In a three-jaw gripper this part turns 8 mm of piston travel into 8 mm of radial travel at each jaw, pushing up with up to 2,363 N and pulling down with up to 982 N, greased, for 10 million cycles between services. With the piston raised, and heights counted from the mounting face, each jaw offers a T slot at 45° that slopes down and outward from 13.5 mm radius at 61.5 mm height: 10.8 mm wide and 3.06 mm deep, behind lips 3 mm thick that leave a 6.7 mm gap. Below, it runs in a 16 mm bore with a seal whose groove ends at 42 mm, and carries the piston at 28.2 mm on an M6 screw that enters 10.8 mm, clocked by a 2 mm pin that stands 3 mm out of the piston, 5.9 mm off the axis toward one jaw; a plate at 61.9 mm and pocket floors at 43 mm limit its travel room, and 1,200 are needed a year.

The part must slide under load on its ramps and in its bore, so it needs hard faces over a tough core. I turn it from 16MnCr5 bar, mill the arms, case-harden it with the M6 thread masked, since a hardened thread of 1 mm pitch is brittle, and grind the stem, the ramps and the undersides of the flanges, which pull the jaws in and set the play.

Stem and arms are one piece, so no joint adds play between the jaws. Each arm has a flange 10.6 mm wide and 3 mm thick on a 6.5 mm neck, with 0.03 mm of play on either side of the flange. Pushing up loads each ramp with 2,363 / 3 / cos 45° = 1,114 N, about 10 MPa.

The arms' toes taper from 20.5 mm radius, so that they find the slots in assembly. Their underside, at 51.6 mm, clears the pocket floors by 0.6 mm when lowered. The 15.98 mm stem has a relief under the head for the grinding wheel; it stays 0.3 mm above the seal groove at the lowest position.

CAD program (CadQuery, mm):

```python
"""Wedge hook."""

import math
import cadquery as cq

JAWS = (90, 210, 330)  # directions of the slots
RAMP_ANGLE = 45  # to the centre line
PITCH = {2.5: 0.45, 3: 0.5, 5: 0.8, 6: 1, 8: 1.25}
CORE = {2.5: 2.05, 3: 2.5, 5: 4.2, 6: 5, 8: 6.8}
POINT = 140  # of the drills
RAMP_X = 13.5  # where the ramp meets the hook's top
HOOK_TOP, HOOK_BOTTOM, HOOK_D, HOOK_FILLET = 61.5, 51.6, 45, 3.5
ARM_W = 10.6
NECK_W = 6.5
TOE_X, TOE_ANGLE = 20.5, 20  # from here on each arm tapers, to find its slot
FLANGE_T, LIP_T, RAMP_PLAY, LIP_RELIEF = 3, 3, 0.03, 0.3
STEM_D, STEM_Z, STEM_LEAD, STEM_THREAD = 15.98, 28.2, (0.4, 1), 12.5
RELIEF_D, RELIEF_W = 13, 1.3  # stays above the seal with the jaws closed
KEY_R = 5.9
KEY_HOLE = (2.1, 3.5)
KEY_LEAD = 0.2


def polar(r, angle, across=0):
    """x and y of a point r out in the direction angle, and across to its left."""
    c, s = math.cos(math.radians(angle)), math.sin(math.radians(angle))
    return r * c - across * s, r * s + across * c


def ramp(angle=0):
    """A plane square to the ramp: x across the arm, y out of the ramp, z down its slope."""
    slope = math.radians(RAMP_ANGLE)
    return cq.Plane(
        origin=(*polar(RAMP_X, angle), HOOK_TOP),
        xDir=(*polar(0, angle, 1), 0),
        normal=(*polar(math.sin(slope), angle), -math.cos(slope)),
    )


def cone_of(d):
    """Height of a drill's point."""
    return d / 2 / math.tan(math.radians(POINT / 2))


def drilled_for(thread, depth):
    """Depth of the core hole under a blind thread."""
    return depth + 1.7 * PITCH[thread]


def hole(place, *steps, lead=0):
    """A stepped hole up from place, to subtract. steps: (diameter, depth), widest first; lead: its chamfer."""
    mouth = steps[0][0] / 2
    outline, top = [(0, 0), (mouth + lead, 0)], lead
    for d, depth in steps:
        outline += [(d / 2, top), (d / 2, depth)]
        top = depth
    outline.append((0, top + cone_of(steps[-1][0])))
    return (
        cq.Workplane("XZ", origin=place)
        .polyline(list(dict.fromkeys(outline)))
        .close()
        .revolve(360, (0, 0, 0), (0, 1, 0))
    )


def tapped(place, thread, depth, lead=0):
    """A blind thread over its core hole."""
    return hole(place, (thread, depth), (CORE[thread], drilled_for(thread, depth)), lead=lead)


def hook_outline():
    """The three arms from above, with their tapered toes, before the turned rim trims them."""
    tip = TOE_X + ARM_W / 2 / math.tan(math.radians(TOE_ANGLE))
    corner = ARM_W / 2 / math.sin(math.radians(60))
    points = []
    for angle in JAWS:
        points += [
            polar(TOE_X, angle, -ARM_W / 2),
            polar(tip, angle),
            polar(TOE_X, angle, ARM_W / 2),
            polar(corner, angle + 60),
        ]
    return points


stem = STEM_D / 2
hook = (
    cq.Workplane("XY", origin=(0, 0, HOOK_BOTTOM))
    .polyline(hook_outline())
    .close()
    .extrude(HOOK_TOP - HOOK_BOTTOM)
    .edges("|Z")
    .edges(cq.selectors.BoxSelector((-ARM_W, -ARM_W, HOOK_BOTTOM), (ARM_W, ARM_W, HOOK_TOP)))
    .fillet(HOOK_FILLET)
)
hook = hook.intersect(
    cq.Workplane("XY", origin=(0, 0, HOOK_BOTTOM)).circle(HOOK_D / 2).extrude(HOOK_TOP - HOOK_BOTTOM)
)

# Ramp and side grooves of each arm
groove_x = (NECK_W + ARM_W) / 2
groove_h = LIP_T + LIP_RELIEF
for angle in JAWS:
    above = (
        cq.Workplane(ramp(angle))
        .moveTo(0, ARM_W / 2 - RAMP_PLAY)
        .rect(2 * ARM_W, ARM_W)
        .extrude(HOOK_D / 2, both=True)
    )
    grooves = (
        cq.Workplane(ramp(angle))
        .pushPoints([(side * groove_x, -RAMP_PLAY - FLANGE_T - groove_h / 2) for side in (1, -1)])
        .rect(ARM_W, groove_h)
        .extrude(HOOK_D / 2, both=True)
    )
    hook = hook.cut(above).cut(grooves)

# Ground stem with its relief, tapped for the piston screw and drilled for the key pin
hook = hook.union(
    cq.Workplane("XZ")
    .polyline([
        (0, STEM_Z),
        (stem - STEM_LEAD[0], STEM_Z),
        (stem, STEM_Z + STEM_LEAD[1]),
        (stem, HOOK_BOTTOM - RELIEF_W),
        (RELIEF_D / 2, HOOK_BOTTOM - RELIEF_W),
        (RELIEF_D / 2, HOOK_BOTTOM),
        (0, HOOK_BOTTOM),
    ])
    .close()
    .revolve(360, (0, 0, 0), (0, 1, 0))
)
hook = hook.cut(tapped((0, 0, STEM_Z), 6, STEM_THREAD))
hook = hook.cut(hole((*polar(KEY_R, JAWS[0]), STEM_Z), KEY_HOLE, lead=KEY_LEAD))

result = hook
```
